- Front of a slide-out blower tray: lets air out, keeps fingers out, and carries two latches and two lamps.
- Datum: tray underside z, front face y = 0, middle x; mm.
- Tray: 119 wide over its sides, which start at y 14; floor 1 thick, running forward to a pull lip at y −16, 88 wide.
- Opening around it: 122 wide; ceiling z 37.1, against which a 1 mm high earthing strip needs a flat seat.
- Latches at z 16.8. A slider's neck, 6.6 high, fills x 46.3 to 57.4 and moves 3.5 inward; its front plate is 9.5 high from x 41.
- Bolts, 10 high, with noses 8 high that leave sideways between y 4.2 and 10; 50 N each, pushing back.
- Latch springs: 4.6 outside, inner end at x 42.8, y 4.2.
- Lamp holders: 6.5 holes at x ±50.8, z 27.9.
- Air duct's top: z 27, from y 33.5 back, for x above −1; for x below that, the front blower's top: z 26, also from y 33.5 back.
- Air 6 l/s; 20,000 a year.

Air, latches and lamps share one face, so the holes fill what the latches leave. There are 42 hexagons, 5.8 mm across flats, with 1.7 mm webs. The two middle rows have only 9 and 10, because the sliders' plates move in to x 37.5. The open area is about 1,220 mm², or 4.9 m/s at 6 l/s.

The piece is stamped from 1 mm DC01, tumbled, spot-welded to the tray and then zinc plated. Its sides lap the tray's walls, and an apron lies on the floor behind the lip.

The top folds back 33 mm as a hood, which seats the earthing strip. It then turns down to z 27.3, which is 0.3 mm above the duct but 1.3 mm above the front blower. These gaps and the two for the lamps' leads leave about 190 mm² open, against 1,220 mm² in the face, so over a tenth of the air can return to the blowers. A foam strip, 3 mm thick and 9 mm high, must close them: it is stuck on the hood's rear face from wall to wall once the duct is in, rests on blower and duct, and is slit for the leads.

Each latch slot ends at x 57.4. A folded tab at x 42.8 is the other stop and seats the spring on a 3 mm half-sheared peg. The side window's rear edge, at y 10.3, backs the bolt close to its load.

The model, in CadQuery:

```python
"""Grille."""

import math

import cadquery as cq

T, R = 1, 0.5                                   # thickness, inner bend radius
BEND = R + T
TRAY_W = 119
TRAY_H = 36.1
GRILLE_W = TRAY_W + 2 * T
HOOD_L = 33
LIP_Y = -16
LIP_W = 88
HEX, HEX_PITCH, HEX_ROWS, HEX_Z, HEX_RISE = 5.8, 7.5, (12, 9, 10, 11), 27.1, 6.5
LAMP_X, LAMP_Z = 50.8, 27.9
BLOWER_H = 25
DUCT_Z = T + BLOWER_H
LATCH_Z = 16.8
SEAT_X, SLOT_END, SLOT_H = 42.8, 57.4, 7
BOLT_YS = (1.2, 10)
BOLT_H = 10
SPRING_Y = 4.2
PEG_D = 3
PEG_H = 0.6
SIDES = (-1, 1)


def block(xs, ys, zs):
    """A box between two x, two y and two z."""
    size = [b - a for a, b in (xs, ys, zs)]
    return cq.Workplane().box(*size, centered=False).translate((xs[0], ys[0], zs[0]))


def span(size, middle=0):
    return middle - size / 2, middle + size / 2


def bent(outer, inner, corner):
    """The sheet between two blocks, bent at the corner edges."""
    return outer.edges(corner).fillet(BEND).cut(inner.edges(corner).fillet(R))


w, foot = GRILLE_W / 2, T + BEND

hood_x, hood_top = (0, w - BEND), "|X and >Z"
grille = bent(
    block(hood_x, (0, HOOD_L), (foot, TRAY_H)),
    block(hood_x, (T, HOOD_L - T), (foot, TRAY_H - T)),
    hood_top,
)
grille = grille.cut(block((0, w), (HOOD_L - T, HOOD_L), (foot, DUCT_Z + T + 0.3)))
grille = grille.cut(block((52, w), (HOOD_L - BEND, HOOD_L), (0, TRAY_H)))       # the lamps' leads pass here

wall_z, upright = (foot, TRAY_H - BEND), "|Z and >X and <Y"
grille = grille.union(bent(
    block((0, w), (0, HOOD_L - 3), wall_z),
    block((0, w - T), (T, HOOD_L - 3), wall_z),
    upright,
))
grille = grille.union(bent(
    block((0, 56), (-2, T), (T, foot + 1)),
    block((0, 56), (-2, 0), (2 * T, foot + 1)),
    "|X and >Y and <Z",
))

apron = (                                       # the apron is welded on the tray's floor, behind the lip
    cq.Workplane("XY", origin=(0, 0, T))
    .polyline([(0, LIP_Y + 3.2), (LIP_W / 2 - 0.5, LIP_Y + 3.2), (56, -2), (0, -2)])
    .close()
    .extrude(T)
)
grille = grille.union(apron)

seat_root, seat_h = SEAT_X - BEND, span(SLOT_H - 2, LATCH_Z)
grille = grille.cut(block((seat_root, SLOT_END), (0, T), span(SLOT_H, LATCH_Z)))
grille = grille.union(bent(
    block((seat_root - 1, SEAT_X), (0, SPRING_Y + 2.5), seat_h),
    block((seat_root - 1, SEAT_X - T), (T, SPRING_Y + 2.5), seat_h),
    upright,
))

# half-sheared peg for the spring
peg = cq.Workplane("YZ", origin=(SEAT_X, SPRING_Y, LATCH_Z)).circle(PEG_D / 2).extrude(PEG_H)
grille = grille.union(peg).cut(peg.translate((-T, 0, 0)))

# the window backs the bolt's nose
grille = grille.cut(block((w - T, w), (BEND, BOLT_YS[1] + 0.3), span(BOLT_H + 0.6, LATCH_Z)))
for side in SIDES:
    grille = grille.cut(
        block((w - BEND, w), (0, BEND), span(1.1, LATCH_Z + side * (BOLT_H - 0.5) / 2))
    )

lamp = cq.Workplane("XZ", origin=(LAMP_X, T, LAMP_Z)).circle(3.25).extrude(T)
grille = grille.cut(lamp).mirror("YZ", union=True)

flat, corner = HEX / 2, HEX / math.sqrt(3)
hexagon = (
    cq.Workplane("XZ", origin=(0, T, 0))
    .polyline([
        (0, corner), (-flat, corner / 2), (-flat, -corner / 2),
        (0, -corner), (flat, -corner / 2), (flat, corner / 2),
    ])
    .close()
    .extrude(T)
)
holes = cq.Workplane()
for row, count in enumerate(HEX_ROWS):
    for i in range(count):
        x = (i - (count - 1) / 2) * HEX_PITCH
        holes = holes.add(hexagon.translate((x, 0, HEX_Z - row * HEX_RISE)))

result = grille.cut(holes)
```
